A servo motor is bolted to its machine by this shield, which also carries the front bearing and the shaft seal. Taking the mounting face as datum, the machine needs a spigot of 130 j6, 3.5 mm high, and four 11 mm holes on 165 mm, on the diagonals. The motor's housing, 142 mm square with flat sides 99 mm wide between corners relieved for the heads of the machine's M10 bolts, begins 12 mm behind, with a 126 H7 bore 8 mm deep, to be sealed, and M8 threads on a rectangle of 85 × 122 mm; nothing of those screws may stand above the mounting face. The seal (62 mm outside, 7 wide) lies from 2.3 to 9.3 mm behind the datum and the bearing (62 × 12) from 14.1 to 26.1 mm. The bearing slides, pushed rearward by a 2.8 mm high wave spring of 120 N that needs a backing. Radial load is 770 N and torque 62 N m; the winding starts at 33 mm. The front meets coolant. Yearly need: 3,000.

Ribs, pockets and bosses in one piece, 3,000 times a year, point to die casting in A380. The faces that locate something are turned, from 0.3 to 1 mm of stock.

Seal and bearing have the same outside diameter, so one 62 mm bore runs right through and both sit on one axis. A circlip groove 2.15 mm wide between them backs the spring. The bearing's hub has a 4 mm wall, and 770 N over 62 × 12 mm is only 1 MPa.

The hub is tied to the flange by eight 3 mm ribs in front and eight gussets behind, set midway between them. The pockets reach 15.5 mm behind the mounting face, which leaves a floor of 3.5 mm that fills and cools evenly. The M8 heads sink into counterbores 8.4 mm deep, 0.4 mm below the mounting face. The rear register is 7 mm long and has an O-ring groove. The shield ends 27 mm behind the datum, 6 mm short of the winding.

CAD program (FreeCAD, mm):

```python
"""Front shield."""

import math

import FreeCAD as App
import Part
from FreeCAD import Vector

FRAME = 142
LAND = 49.5  # half width of each flat side of the housing
RELIEF_R = 8  # root of the housing's corner reliefs, which clear M10 bolt heads
EDGE_R = 1.5
SCREW_ACROSS, SCREW_UP = 42.5, 61  # M8 shield screws
SCREW_PLACES = [(i * SCREW_ACROSS, j * SCREW_UP) for i, j in ((1, 1), (-1, 1), (-1, -1), (1, -1))]
M8_CLEAR = 9
STOCK = 0.5  # on the machined faces of the die castings
WALL = 3.5  # of the die castings
CORING_WALL, SCREW_BOSS_D = 2.6, 20.5  # pockets in the shields
OUTER_DRAFT, INNER_DRAFT = 1.5, 2.5
CAST_R = 0.8  # root of ribs and bosses
TOOL_R = 0.5  # root of turned shoulders
EDGE_BREAK = 0.4
REGISTER_D = 126
REGISTER_PLAY = 0.02
REGISTER_L = 7
LEAD_IN, LEAD_IN_L = 0.6, 1.2
O_RING_BORE = 123
O_GROOVE_AT, O_GROOVE_W = 2, 2.7
FLANGE_T, FLANGE_CORNER_D = 12, 186
SPIGOT_D, SPIGOT_H, SPIGOT_BORE, SPIGOT_CHAMFER = 130, 3.5, 122, 0.7
BOLT_CIRCLE, BOLT_HOLE = 165, 11
COUNTERBORE_D, COUNTERBORE_L = 15.5, 8.4
HUB_D, HUB_X, HUB_LEDGE_D = 72, -2, 75
RIBS, RIB_W, RIB_TOP = 8, 3, 4
POCKET_D, POCKET_L, POCKET_R, RIB_R = 120, 15.5, 3, 1.5
FRONT_HUB_L = 27
GUSSET_L, INNER_HUB_D = 12, 70
SEAL_OD = 62
SEAL_W = 7
SEAL_SUNK = 0.3
BORE_CLIP_SLOT = 2.15
BORE_CLIP_DEEP = 1.5
SEAL_X = HUB_X - SEAL_SUNK
FRONT_CLIP_X = SEAL_X - SEAL_W

ORIGIN, AXIS = Vector(0, 0, 0), Vector(0, 0, 1)


def tan(angle):
    return math.tan(math.radians(angle))


def unit(vector):
    return vector * (1 / vector.Length)


def turn(point, angle):
    """A corner (x, y, ...) turned about the origin."""
    c, s = math.cos(math.radians(angle)), math.sin(math.radians(angle))
    return (point[0] * c - point[1] * s, point[0] * s + point[1] * c, *point[2:])


def polar(radius, angle):
    return turn((radius, 0), angle)


def blend(before, corner, after, radius):
    """Start, middle and end of the arc that rounds a corner."""
    a, b = unit(before - corner), unit(after - corner)
    half = a.getAngle(b) / 2
    reach = radius / math.tan(half)
    return corner + a * reach, corner + unit(a + b) * (radius * (1 / math.sin(half) - 1)), corner + b * reach


def revolved(corners, angle=360):
    """A round piece from half of its section, through corners (r, z), or (r, z, radius) where they are rounded."""
    points = [Vector(c[0], 0, c[1]) for c in corners]
    arcs = [blend(points[k - 1], points[k], points[(k + 1) % len(points)], c[2]) if len(c) > 2 else (points[k],) for k, c in enumerate(corners)]
    edges = []
    for last, arc in zip(arcs[-1:] + arcs, arcs):
        if (arc[0] - last[-1]).Length > 1e-6:
            edges.append(Part.LineSegment(last[-1], arc[0]).toShape())
        if len(arc) > 1:
            edges.append(Part.Arc(*arc).toShape())
    return Part.Face(Part.Wire(edges)).revolve(ORIGIN, AXIS, angle)


def rounded(stops, radius, z):
    """A counterclockwise wire around circles of one radius at stops (x, y, way, centre).

    From each stop it runs straight to the next (way 0), or on an arc about the centre that bulges out (1) or in (-1).
    """
    points = [Vector(s[0], s[1], z) for s in stops]
    legs = []
    for k, (_, _, way, centre) in enumerate(stops):
        p, q = points[k], points[(k + 1) % len(points)]
        if way:
            c = Vector(centre[0], centre[1], z)
            a, b = p + unit(p - c) * (way * radius), q + unit(q - c) * (way * radius)
            middle = c + unit((a - c) + (b - c)) * (a - c).Length
            legs.append((a, b, Part.Arc(a, middle, b).toShape()))
        else:
            out = unit((q - p).cross(AXIS)) * radius
            legs.append((p + out, q + out, Part.LineSegment(p + out, q + out).toShape()))
    edges = []
    for k, p in enumerate(points):
        a, b = legs[k - 1][1], legs[k][0]
        if (b - a).Length > 1e-6:
            edges.append(Part.Arc(a, p + unit((a - p) + (b - p)) * radius, b).toShape())
        edges.append(legs[k][2])
    return Part.Wire(edges)


def meet(a, ra, b, rb):
    """Where circles about a and b cross, on the right as seen from a to b."""
    dx, dy = b[0] - a[0], b[1] - a[1]
    d = math.hypot(dx, dy)
    along = (d * d + ra * ra - rb * rb) / (2 * d)
    aside = math.sqrt(ra * ra - along * along)
    return a[0] + (dx * along + dy * aside) / d, a[1] + (dy * along - dx * aside) / d


def beyond(point, normal):
    """A large block on the side of a plane that its normal points to."""
    block = Part.makeBox(200, 200, 200, Vector(-100, -100, 0))
    block.Placement = App.Placement(Vector(*point), App.Rotation(AXIS, Vector(*normal)))
    return block


def around(shape, count, start=0):
    """Copies of a shape spread about the axis."""
    return [shape.rotated(ORIGIN, AXIS, start + k * 360 / count) for k in range(count)]


def register(face, way, play=REGISTER_PLAY):
    """(r, z) of a register with its O-ring groove, from the face that it stands on to past its lead-in."""
    r = (REGISTER_D - play) / 2
    steps = [(r, O_GROOVE_AT), (O_RING_BORE / 2, O_GROOVE_AT), (O_RING_BORE / 2, O_GROOVE_AT + O_GROOVE_W), (r, O_GROOVE_AT + O_GROOVE_W),
             (r, REGISTER_L - LEAD_IN_L), (r - 2 * LEAD_IN, REGISTER_L + LEAD_IN_L)]
    return [(r, face, TOOL_R), *[(x, face + way * z) for x, z in steps]]


def cored(d, top, bottom):
    """(r, z) of the wall of a core that is d across at top and tapers toward bottom."""
    return [(d / 2, top), (d / 2 - abs(top - bottom) * tan(INNER_DRAFT), bottom)]


def core_pin(d, top, bottom):
    """A round core that is d across at top."""
    wall = cored(d, top, bottom)
    return Part.makeCone(wall[1][0], wall[0][0], top - bottom, Vector(0, 0, bottom))


def coring(face, depth):
    """Pockets in the back of a shield, from z = face upward. They keep inside the housing's outline, which covers them, and run on to the screws' bosses."""
    side, land = FRAME / 2 - CORING_WALL - RIB_R, LAND - CORING_WALL - RIB_R
    middle, seat_r = (0, 0), REGISTER_D / 2 + 1.4 + RIB_R
    boss, boss_r = (SCREW_ACROSS, SCREW_UP), SCREW_BOSS_D / 2 + RIB_R
    relief, relief_r = (LAND + RELIEF_R, LAND + RELIEF_R), RELIEF_R + CORING_WALL + RIB_R

    # beside the screws
    x1, y1 = meet(boss, boss_r, relief, relief_r)
    x2, y2 = meet(middle, seat_r, boss, boss_r)
    beside = [(side, -land, 0, None), (side, land, 0, None), (relief[0], land, -1, relief), (x1, y1, -1, boss), (x2, y2, -1, middle),
              (x2, -y2, -1, (boss[0], -boss[1])), (x1, -y1, -1, (relief[0], -relief[1])), (relief[0], -land, 0, None)]

    # between the screws
    x3 = boss[0] - math.sqrt(boss_r ** 2 - (side - boss[1]) ** 2)
    x4, y4 = meet(boss, boss_r, middle, seat_r)
    between = [(x3, side, 0, None), (-x3, side, -1, (-boss[0], boss[1])), (-x4, y4, -1, middle), (x4, y4, -1, boss)]

    pockets = []
    for stops in (beside, between):
        pocket = Part.makeLoft([rounded(stops, RIB_R, face), rounded(stops, RIB_R - depth * tan(INNER_DRAFT), face + depth)], True, True)
        root = [e for e in pocket.Edges if abs(e.CenterOfMass.z - face - depth) < 1e-4]
        pockets += around(pocket.makeFillet(CAST_R, root), 2)
    return pockets


DIAGONALS = (45, 135, 225, 315)
BOLT_PLACES = [polar(BOLT_CIRCLE / 2, a) for a in DIAGONALS]


def front_pocket():
    """One of the pockets between the ribs."""
    lean = (POCKET_L - RIB_TOP + 1) * tan(INNER_DRAFT)
    inner, outer = HUB_LEDGE_D / 2, POCKET_D / 2
    pocket = revolved([(inner, 1 - RIB_TOP), (outer, 1 - RIB_TOP), (outer - lean, -POCKET_L, POCKET_R), (inner + lean, -POCKET_L, POCKET_R)], 360 / RIBS)
    for angle, side in ((0, 1), (360 / RIBS, -1)):
        pocket = pocket.common(beyond((*turn((0, side * RIB_W / 2), angle), -RIB_TOP), (*turn((0, side), angle), tan(INNER_DRAFT))))
    pocket = pocket.Solids[0]
    flanks = [f for f in pocket.Faces if isinstance(f.Surface, Part.Plane) and abs(f.normalAt(0, 0).z) < 0.5]
    return pocket.makeFillet(RIB_R, [e for f in flanks for e in f.Edges if e.CenterOfMass.z < -RIB_TOP])


def front_gusset(floor):
    """One of the gussets between the floor and the inner hub."""
    depth = floor - 0.5 + FRONT_HUB_L
    ends = []
    for inset, z in ((0, floor + 1), (depth * tan(INNER_DRAFT), floor + 1 - depth)):
        x1, x2 = INNER_HUB_D / 2 - GUSSET_L + inset, INNER_HUB_D / 2 + GUSSET_L - inset
        y = (RIB_W + 0.4) / 2 - inset
        ends.append(Part.makePolygon([Vector(x1, -y, z), Vector(x2, -y, z), Vector(x2, y, z), Vector(x1, y, z), Vector(x1, -y, z)]))
    return Part.makeLoft(ends, True, True).common(beyond((INNER_HUB_D / 2 + GUSSET_L - 1, 0, floor), (-0.5, 0, 1)))


def front_casting():
    """The front shield as it leaves the die, which parts at the back of the flange."""
    back, floor, top = -FLANGE_T - STOCK, -POCKET_L - WALL, SPIGOT_H + STOCK
    spigot, seat, hub = SPIGOT_D / 2 + STOCK, REGISTER_D / 2 + STOCK, HUB_D / 2

    side = FRAME / 2 - EDGE_R
    end = math.sqrt((FLANGE_CORNER_D / 2 - EDGE_R) ** 2 - side ** 2)
    stops = [turn(s, 90 * k) for k in range(4) for s in ((side, end, 1, (0, 0)), (end, side, 0, None))]
    flange = Part.makeLoft([rounded(stops, EDGE_R, back), rounded(stops, EDGE_R - (FLANGE_T + 2 * STOCK) * tan(OUTER_DRAFT), STOCK)], True, True)

    front = revolved([(0, top), (spigot, top), (spigot + 0.2, STOCK, TOOL_R), (spigot + 1, STOCK), (spigot + 1, 0), (0, 0)])
    rear = revolved([(0, back + 1), (seat + 0.8, back + 1), (seat + 0.8, back), (seat + 0.3, back, TOOL_R), (seat, floor), (INNER_HUB_D / 2 + 0.3, floor, RIB_R), (INNER_HUB_D / 2, -FRONT_HUB_L - STOCK), (0, -FRONT_HUB_L - STOCK)])
    casting = flange.fuse(front).removeSplitter().fuse(rear).removeSplitter()
    casting = casting.multiFuse(around(front_gusset(floor), RIBS, 180 / RIBS)).removeSplitter()

    casting = casting.cut(revolved([(0, top), (SPIGOT_BORE / 2, top), (SPIGOT_BORE / 2 - 0.3, -RIB_TOP), (hub + 0.2, -RIB_TOP), (hub, HUB_X + STOCK), (0, HUB_X + STOCK)]))
    for pocket in around(front_pocket(), RIBS) + coring(back, FLANGE_T + STOCK - WALL):
        casting = casting.cut(pocket)
    bore = cored(SEAL_OD - 0.6, HUB_X + STOCK, back) + cored(SEAL_OD - 0.6, -FRONT_HUB_L - STOCK, back)[:1]
    casting = casting.cut(revolved([(0, HUB_X + STOCK), *bore, (0, -FRONT_HUB_L - STOCK)]))

    bolt_core = core_pin(BOLT_HOLE - 0.5, STOCK, back)
    for x, y in BOLT_PLACES:
        casting = casting.cut(bolt_core.translated(Vector(x, y, 0)))
    ledge = STOCK - COUNTERBORE_L
    counterbore = cored(COUNTERBORE_D - 0.5, STOCK, ledge)
    screw_core = revolved([(0, STOCK), counterbore[0], (*counterbore[1], TOOL_R), *cored(M8_CLEAR - 0.5, ledge, back), (0, back)])
    for x, y in SCREW_PLACES:
        casting = casting.cut(screw_core.translated(Vector(x, y, 0)))
    return casting


r, spigot, seat = SEAL_OD / 2, SPIGOT_D / 2, register(-FLANGE_T, -1)
turned = [(r + 0.3, HUB_X), (HUB_D / 2 + 4, HUB_X), (HUB_D / 2 + 4, SPIGOT_H), (spigot - SPIGOT_CHAMFER, SPIGOT_H), (spigot, SPIGOT_H - SPIGOT_CHAMFER), (spigot, 0, TOOL_R),
          (FRAME, 0), (FRAME, -FLANGE_T), *seat, (seat[-1][0], -FRONT_HUB_L), (r + LEAD_IN, -FRONT_HUB_L), (r, LEAD_IN_L - FRONT_HUB_L),
          (r, FRONT_CLIP_X - BORE_CLIP_SLOT), (r + BORE_CLIP_DEEP, FRONT_CLIP_X - BORE_CLIP_SLOT), (r + BORE_CLIP_DEEP, FRONT_CLIP_X), (r, FRONT_CLIP_X), (r, HUB_X - 0.9)]
shield = front_casting().common(revolved(turned))

sink = EDGE_BREAK / tan(118 / 2)
bolt_hole = revolved([(0, 0), (BOLT_HOLE / 2 + EDGE_BREAK, 0), (BOLT_HOLE / 2, -sink), (BOLT_HOLE / 2, -FLANGE_T), (0, -FLANGE_T)])
for x, y in BOLT_PLACES:
    shield = shield.cut(bolt_hole.translated(Vector(x, y, 0)))
screw_hole = revolved([(0, 0), (COUNTERBORE_D / 2 + EDGE_BREAK, 0), (COUNTERBORE_D / 2, -sink), (COUNTERBORE_D / 2, -COUNTERBORE_L),
                       (M8_CLEAR / 2, -COUNTERBORE_L), (M8_CLEAR / 2, -FLANGE_T), (0, -FLANGE_T)])
for x, y in SCREW_PLACES:
    shield = shield.cut(screw_hole.translated(Vector(x, y, 0)))

result = shield.removeSplitter()
Part.show(result)
```
